Small teaching robots drive on smooth floors and printed mats, and need grip on their two wheels.
- The wheel's axle is 21 mm above the floor.
- Hub: a rim 35 mm in diameter and 11 mm wide. On the outer side it ends in a flat face. On the inner side a drum about 27 mm in diameter runs on 4 mm past the rim.
- The chassis leaves 11 mm on the inner side of the wheel's middle plane.
- Drive torque: 0.02 N m steady, 0.085 N m at most. Load: 1 N steady, 60 N when set down hard.
- It must stay on in sharp turns on the spot, and a technician must be able to change it by hand.
- Quantity: 6,000 a year.

Grip and changing by hand both point to a stretched rubber ring, without glue. Natural rubber grips smooth floors and stretches far enough.

The tyre is 41 mm across and 19 mm wide. Its bed is 33.8 mm in diameter on a 35 mm rim, a stretch of 3.6% that presses it on. On either side a lip 4 mm thick reaches in to 27.4 mm, so turning on the spot can't push it off. To fit it, the lip is stretched by 28% over the rim.

The tread is crowned by 1 mm, so the middle carries most of the load and scrubs less in turns. Twenty wavy grooves, 2.5 mm wide and 1.5 mm deep, leave 2.1 mm of rubber under them in the middle and 1.7 mm at the rim's edges.

These are sizes as moulded. On the rim the bed moves out by 0.6 mm and the tread by about 0.5 mm (0.6 x 16.9 / 20.5), so the tyre makes a wheel 42 mm across and holds the axle 21 mm above the floor. Moulded 42 mm across, it would hold the axle about 0.5 mm too high.

It is cured between two halves that part at the middle of the tread. The grooves run out to the sides, and the rubber gives at their waves as the halves draw. The lips form on a loose core, from which the tyre is peeled.

The model, in CadQuery:

```python
"""Tyre. About z, with the outer side at +z."""

import cadquery as cq

WHEEL_D = 42
WHEEL_W = 19
TYRE_BORE, TYRE_LIP, SIDE_WALL_D = 27.4, 4, 35.4
SHOULDER, CROWN = 1.8, 1  # the blocks are bevelled over SHOULDER, and there lie CROWN below the middle of the tread
TYRE_STRETCH = 0.6  # on the radius of the rim
TREAD_RISE = 0.5  # on the radius: the tread is moulded so much lower, and the stretched bed lifts it to WHEEL_D
GROOVES, GROOVE_W, GROOVE_DEPTH, GROOVE_WAVE = 20, 2.5, 1.5, 1.2
RIM_D = 35
RIM_W = WHEEL_W - 2 * TYRE_LIP

half, top, side, bed = WHEEL_W / 2, WHEEL_D / 2 - TREAD_RISE, SIDE_WALL_D / 2, RIM_D / 2 - TYRE_STRETCH
run_out = side + 0.1  # the grooves end at the side wall's rim
edge, end = GROOVE_W / 2, half + 0.5

core = (
    cq.Workplane("XZ")
    .moveTo(run_out, -half)
    .threePointArc((top - GROOVE_DEPTH, 0), (run_out, half))
    .lineTo(run_out, WHEEL_W)
    .lineTo(0, WHEEL_W)
    .lineTo(0, -WHEEL_W)
    .lineTo(run_out, -WHEEL_W)
    .close()
    .revolve(360, (0, 0), (0, 1))
)
groove = (
    cq.Workplane("YZ")
    .workplane(offset=side - 1)
    .moveTo(-edge, -end)
    .threePointArc((-edge - GROOVE_WAVE, -end / 2), (-edge, 0))
    .threePointArc((-edge + GROOVE_WAVE, end / 2), (-edge, end))
    .lineTo(edge, end)
    .threePointArc((edge + GROOVE_WAVE, end / 2), (edge, 0))
    .threePointArc((edge - GROOVE_WAVE, -end / 2), (edge, -end))
    .close()
    .extrude(top - side + 2)
    .cut(core)
)

section = (
    cq.Sketch()
    .arc((top - CROWN, SHOULDER - half), (top, 0), (top - CROWN, half - SHOULDER))
    .segment((side, half))
    .segment((TYRE_BORE / 2, half))
    .segment((TYRE_BORE / 2, RIM_W / 2))
    .segment((bed, RIM_W / 2))
    .segment((bed, -RIM_W / 2))
    .segment((TYRE_BORE / 2, -RIM_W / 2))
    .segment((TYRE_BORE / 2, -half))
    .segment((side, -half))
    .close()
    .assemble()
    .vertices("<X")
    .fillet(0.5)
    .reset()
    .vertices(">X")
    .fillet(2)
    .reset()
)
tyre = cq.Workplane("XZ").placeSketch(section).revolve(360, (0, 0), (0, 1))
for i in range(GROOVES):
    tyre = tyre.cut(groove.rotate((0, 0, 0), (0, 0, 1), (i + 0.5) * 360 / GROOVES))

result = tyre
```
